- Switches air between two ports of a 5/2 valve by sliding 5 mm.
- Datum: middle of the valve block, x along the bore; the spool is at rest at its +x end.
- Bore: 12 mm, from x = -33 to 33. Chambers 5 mm wide and 14 mm across lie at x = -22 (exhaust), -12 (port A), 0 (supply), 12 (port B) and 22 (exhaust).
- At rest supply feeds B and A vents. Shifted to -x, supply feeds A and B vents.
- Spring: 7 mm outside, seated at x = -37.5, 48 mm long at rest, 61 N rising to 73 N.
- A cover ends the spool's room at x = -34.5.
- A pilot piston bears on the other end at x = 38, with 136 N at the lowest supply.
- 3 to 8 bar; both bore ends must stay free of exhaust air.
- Greased for life. 2,000 a year.

Only 136 − 73 = 63 N is left for seal friction, so the six O-rings have 1.6 mm cord and an 11% squeeze.

Each port has a pair of seals 5 mm apart, the same as the stroke. One always stands idle in the port's chamber while the other closes off supply or exhaust. One more seal near each end keeps exhaust air out of the bore's ends. All lands have one diameter, so supply pressure does not push the spool either way.

The two middle lands are 8.5 mm long, longer than the 5 mm chambers, and the end lands never leave the bore. Four lands therefore guide it throughout. Between them it necks to 9 mm for air, with 30 degree ramps.

The spring lies in a 7.3 mm bore that ends at x = 10.5, which gives it 48 mm. This leaves a thin wall of 0.85 mm at the necks.

It is turned from 6061-T6 in one chucking for concentric lands, and drilled.

CAD program (build123d, mm):

```python
"""Spool at rest, with its origin at the brief's datum; the brief's +x is +z here."""

from math import radians, tan
from build123d import *

Z = Vector(0, 0, 1)
SIDES = (-1, 1)
RUN = 0.05
RAMP = 30
NAMUR_PORT = 12
BLOCK_L = 66
SPOOL_D = 12
SPOOL_NECK = 9
SPOOL_BORE = 7.3
SHIFT = 5
SPRING_SEAT = 4.5
END_SEAL = 28.75
LIGHT_SEAL = (1.6, 0.11)


def boss(d, at, way, length, mode=Mode.ADD):
    add(Solid.make_cylinder(d / 2, length, Plane(at, z_dir=way)), mode=mode)


def hole(d, at, way, depth):
    boss(d, at, way, depth, Mode.SUBTRACT)


def turned(outline, way=Z, rounds=()):
    """An outline of (radius, place along the axis), revolved; rounds are (corner, radius)."""
    plane = Plane.XZ if way == Z else Plane((0, 0, 0), x_dir=Z, z_dir=Z.cross(way))
    with BuildPart() as part:
        with BuildSketch(plane) as section:
            with BuildLine():
                Polyline(*outline, close=True)
            make_face()
            for corner, radius in rounds:
                fillet(section.vertices().sort_by_distance((*outline[corner], 0))[0], radius)
        revolve(axis=Axis((0, 0, 0), way))
    return part.part


def ring(inner, outer, start, end, way=Z):
    return turned([(inner / 2, start), (outer / 2, start), (outer / 2, end), (inner / 2, end)], way)


def groove(root, at, width, way=Z):
    add(ring(root, root + 10, at - width / 2, at + width / 2, way), mode=Mode.SUBTRACT)


def seal_groove(bore, cord, squeeze=0.2):
    """Root diameter and width of the groove in a shaft for an O-ring."""
    return bore - 2 * cord * (1 - squeeze), round(1.3 * cord, 1)


LANDS = [[SHIFT / 2 + x for x in seals] for seals in ([-END_SEAL], *[[s * NAMUR_PORT + k * SHIFT / 2 for k in SIDES] for s in SIDES], [END_SEAL])]
SPOOL_GROOVES = [(x, *seal_groove(SPOOL_D, *LIGHT_SEAL)) for seals in LANDS for x in seals]
PISTON_X, SPOOL_SPRING = BLOCK_L / 2 + SHIFT, (-BLOCK_L / 2 - SPRING_SEAT, 10.5)


def spool_outline():
    """The middle lands are longer than the undercuts and the end lands stay in the bore, so four lands always guide it."""
    r, neck, flank = (SPOOL_D - RUN) / 2, SPOOL_NECK / 2, 1.75
    ramp = (r - neck) / tan(radians(RAMP))
    lands = [p for seals in LANDS for p in ((neck, seals[0] - flank - ramp), (r, seals[0] - flank), (r, seals[-1] + flank), (neck, seals[-1] + flank + ramp))]
    start = lands[1][1] - 0.75
    return [(0, start), (r - 0.75 * tan(radians(RAMP)), start), *lands[1:], (neck, PISTON_X), (0, PISTON_X)]


with BuildPart() as spool:
    add(turned(spool_outline()))
    for x, root, width in SPOOL_GROOVES:
        groove(root, x, width)
    hole(SPOOL_BORE, (0, 0, SPOOL_SPRING[1]), -Z, BLOCK_L)  # the spring lies in here, clear of the sealing bore

result = spool.part
```
